Two rows of eight battery cells are joined by welded links. Design the tray on the cells' shoulders that places the links and orders the wires. Measure from the block's middle and the shoulders.

- Cells stand at 52 mm pitch, in rows centred 85 mm either side.
- Each cell has two terminals, 3 mm high on 22 mm seals, 55 mm either side of its row's centre line. The 14 × 26 mm vent between them stays open.
- Links, 28 × 2 mm, lie on the terminals.
- A live end tab, 28 mm wide, is bolted with M6 at 236 mm along and 30 mm across, its underside 7 mm below the shoulders. It passes over an earthed plate 14 mm below them, which ends 227.5 mm along.
- A second tab, as wide, leaves the other row's inner terminal beside it, level with the links. At the far end a bridge, also 28 × 2 mm, joins the rows' inner terminals.
- A 3 mm heat cord runs above each row's vents.
- Wires from eight outer links run to the middle and are tied there.
- The lid's film is 14 mm above the shoulders.
- Flame retardant; 22,000 a year.

Nests, wire guides and insulation in one piece call for a moulding, and 22,000 a year pays for the tool. PC-ABS V0 is flame retardant.

The base is a 2.5 mm plate with 24 mm square openings for the seals and 18 × 30 mm ones for the vents. Fences 1.5 mm thick surround the links with 0.8 mm of play, which allows for shrinkage over a 419 mm long plate. They end 5 mm above the shoulders, level with the links, so they don't obstruct a flat clamp during welding. Being thinner than the plate, they leave little sink.

Six forks hold the cord 4 mm above the plate. Eight channels, 6 mm wide, lead the outer wires inward, and pairs of slots along the middle take cable ties.

At one end a trough drops between the end tab and the earthed plate, which its floor clears by 3.5 mm. Its boss has an 8.2 mm hole for a flanged M6 insert, and reaches 22 mm below the shoulders, 1.4 mm beyond the plate's end. The tab is clamped on that metal flange, since plastic under a bolt would creep.

The part in CadQuery (millimetres):

```python
"""Busbar carrier. Lies on the shoulders of both rows. Fences nest the links, channels lead the sensing wires, forks hold the heat cord over the vents, a trough seats the end tab."""

import cadquery as cq

SIDES = (1, -1)
CORNERS = [(sx, sy) for sx in SIDES for sy in SIDES]
T = 1.5
ROOT_R = 0.7
CELL_T = 50
CELL_W = 160
CELL_H = 115
TERMINAL_Y = 55
TERMINAL_SEAL = 22
BURST_W = 14
BURST_L = 26
CELLS = 8
FILM_T = 0.5
CELL_GAP = 2
CELL_PITCH = CELL_T + CELL_GAP
ROW_HALF = (CELLS * CELL_PITCH - CELL_GAP) / 2
ROW_Y = 85
CELL_XS = [(k - (CELLS - 1) / 2) * CELL_PITCH for k in range(CELLS)]
CELL_Z = T + FILM_T
SHOULDER_Z = CELL_Z + CELL_H
INNER_Y, OUTER_Y = ROW_Y - TERMINAL_Y, ROW_Y + TERMINAL_Y
LINK_W = 28
LINK_R = 3
LINKS = [(x + CELL_PITCH / 2, s * (INNER_Y if k % 2 else OUTER_Y)) for s in SIDES for k, x in enumerate(CELL_XS[:-1])]
SEAT_X = ROW_HALF + 29
SEAT_Z = 110
TAB_END = 8.5
SEAT_BOSS = 14
SEAT_DEPTH = 12.5
INSERT_HOLE = 8.2
INSERT_FLANGE_T = 1
CARRIER_T, CARRIER_R, FENCE_T, FENCE_H, NEST_PLAY = 2.5, 4, 1.5, 2.5, 0.8
CHANNEL_W, CHANNEL_L, CHANNEL_Y, TIE_SLOT, TIE_SPAN = 6, 50, ROW_Y - 10, (6, 2.5), 6
CARRIER_L = 2 * ROW_HALF + 5
CARRIER_W = 2 * ROW_Y + CELL_W - 6
TIE_XS, CHANNEL_XS = CELL_XS[1::2], [x + CELL_PITCH / 2 for x in CELL_XS[::2]]
CORD_D, CORD_RISE, FORK_T, FORK_W = 3, 4, 1.8, 9
FORKS = [(x + CELL_PITCH / 2, s * ROW_Y) for x in CELL_XS[1:-1:2] for s in SIDES]


def link_nests(grow):
    """The spaces of the links, the row bridge and both tabs, larger all round by grow."""
    w, r = LINK_W + 2 * grow, LINK_R + grow
    tabs = [(CELL_XS[-1] + CELL_PITCH / 2, s * INNER_Y) for s in SIDES]
    return (
        cq.Workplane(origin=(0, 0, CARRIER_T))
        .pushPoints(LINKS + tabs)
        .rect(CELL_PITCH + w, w)
        .pushPoints([(CELL_XS[0], 0)])
        .rect(w, 2 * INNER_Y + w)
        .extrude(FENCE_H)
        .edges("|Z")
        .fillet(r)
    )


def tab_trough():
    """Walls the end tab off from the end plate. The tab lies on an insert's flange, so that the bolt clamps no plastic."""
    t, seat, half, x0, x1 = CARRIER_T, SEAT_Z - INSERT_FLANGE_T - SHOULDER_Z, LINK_W / 2 + 1, ROW_HALF + 1.3, SEAT_X + TAB_END
    floor = seat - SEAT_DEPTH
    body = (
        cq.Workplane(origin=((x0 + x1) / 2, 0, seat - t))
        .rect(x1 - x0 - 0.4, 2 * (half + t))
        .workplane(offset=2 * t - seat)
        .rect(x1 - x0, 2 * (half + t + 0.2))
        .loft(ruled=True)
    )
    # the hollow runs out through the end
    inner_l = x1 + 1 - (x0 + t)
    hollow = (
        cq.Workplane(origin=(x0 + t + inner_l / 2, 0, seat))
        .rect(inner_l, 2 * half)
        .workplane(offset=t - seat)
        .rect(inner_l + 0.4, 2 * (half + 0.2))
        .loft(ruled=True)
    )
    boss = (
        cq.Workplane("XZ", origin=(SEAT_X, 0, 0))
        .polyline([(0, seat - t), ((SEAT_BOSS + 0.4) / 2, seat - t), (SEAT_BOSS / 2, floor - FENCE_T), (0, floor - FENCE_T)])
        .close()
        .revolve()
    )
    insert_hole = cq.Workplane(origin=(SEAT_X, 0, floor)).circle(INSERT_HOLE / 2).extrude(SEAT_DEPTH)
    return (
        body.cut(hollow)
        .union(boss)
        # the inside corners of the hollow and the root of the boss
        .edges(cq.selectors.BoxSelector((x0 + t - 1, -half - 1, seat - t - 0.1), (x1 - 1, half + 1, t - 0.1)))
        .fillet(ROOT_R)
        .cut(insert_hole)
        .edges(cq.selectors.BoxSelector((SEAT_X - 1, -1, floor - 0.1), (SEAT_X + 1, 1, floor + 0.1)))
        .fillet(ROOT_R)
    )


t, top, length, width, trough = CARRIER_T, CARRIER_T + FENCE_H, CARRIER_L, CARRIER_W, tab_trough()

# the room between the fences
tab_gap = cq.Workplane(origin=(ROW_HALF, 0, t)).rect(CELL_PITCH, 2 * INNER_Y).extrude(FENCE_H)
channels = (
    cq.Workplane(origin=(0, 0, t))
    .pushPoints([(x + sx * (CHANNEL_W + FENCE_T) / 2, sy * CHANNEL_Y) for x in CHANNEL_XS for sx, sy in CORNERS])
    .slot2D(CHANNEL_L, FENCE_T, 90)
    .extrude(FENCE_H)
)
fork_feet = cq.Workplane(origin=(0, 0, t)).pushPoints(FORKS).rect(FORK_T, FORK_W).extrude(FENCE_H)
room = (
    cq.Workplane(origin=(0, 0, t))
    .rect(length - 2 * FENCE_T, width - 2 * FENCE_T)
    .extrude(FENCE_H)
    .edges("|Z")
    .fillet(CARRIER_R - FENCE_T)
    .union(tab_gap)
    .cut(link_nests(NEST_PLAY + FENCE_T))
    # the corners where the tab fences meet the rim
    .edges(cq.selectors.BoxSelector((ROW_HALF, -INNER_Y - LINK_W, t + 1), (ROW_HALF + 2, INNER_Y + LINK_W, top - 1)))
    .fillet(FENCE_T)
    .cut(channels)
    .cut(fork_feet)
    .union(link_nests(NEST_PLAY))
    .edges("<Z")
    .fillet(ROOT_R)
)

carrier = (
    cq.Workplane()
    .placeSketch(
        cq.Sketch().rect(length, width).vertices().fillet(CARRIER_R),
        cq.Sketch().rect(length - 0.2, width - 0.2).vertices().fillet(CARRIER_R - 0.1).moved(cq.Location((0, 0, top))),
    )
    .loft(ruled=True)
    .union(trough.translate((0, -INNER_Y, 0)))
    # the inside corners between trough and plate
    .edges(cq.selectors.BoxSelector((ROW_HALF + 1, -INNER_Y - 20, -0.1), (ROW_HALF + 3, -INNER_Y + 20, t + 0.1)))
    .fillet(ROOT_R)
)

fork = (
    cq.Workplane(origin=(0, 0, top))
    .rect(FORK_T, FORK_W)
    .workplane(offset=t + CORD_RISE + CORD_D - top)
    .rect(FORK_T - 0.2, FORK_W - 0.2)
    .loft(ruled=True)
)
for x, y in FORKS:
    carrier = carrier.union(fork.translate((x, y, 0)))

cords = (
    cq.Workplane("YZ")
    .pushPoints([(s * ROW_Y, t + CORD_RISE + CORD_D) for s in SIDES])
    .slot2D(2 * CORD_D, CORD_D, 90)
    .extrude(ROW_HALF, both=True)
)
terminals = (
    cq.Workplane()
    .pushPoints([(x, s * y) for x in CELL_XS for s in SIDES for y in (INNER_Y, OUTER_Y)])
    .rect(TERMINAL_SEAL + 2, TERMINAL_SEAL + 2)
    .extrude(t)
    .edges("|Z")
    .fillet(1)
)
vents = (
    cq.Workplane()
    .pushPoints([(x, s * ROW_Y) for x in CELL_XS for s in SIDES])
    .slot2D(BURST_L + 4, BURST_W + 4, 90)
    .extrude(t)
)
# for the sensing harness
ties = (
    cq.Workplane()
    .pushPoints([(x, s * TIE_SPAN / 2) for x in TIE_XS for s in SIDES])
    .slot2D(*TIE_SLOT)
    .extrude(t)
)

result = carrier.cut(room).cut(cords).cut(terminals).cut(vents).cut(ties)
```
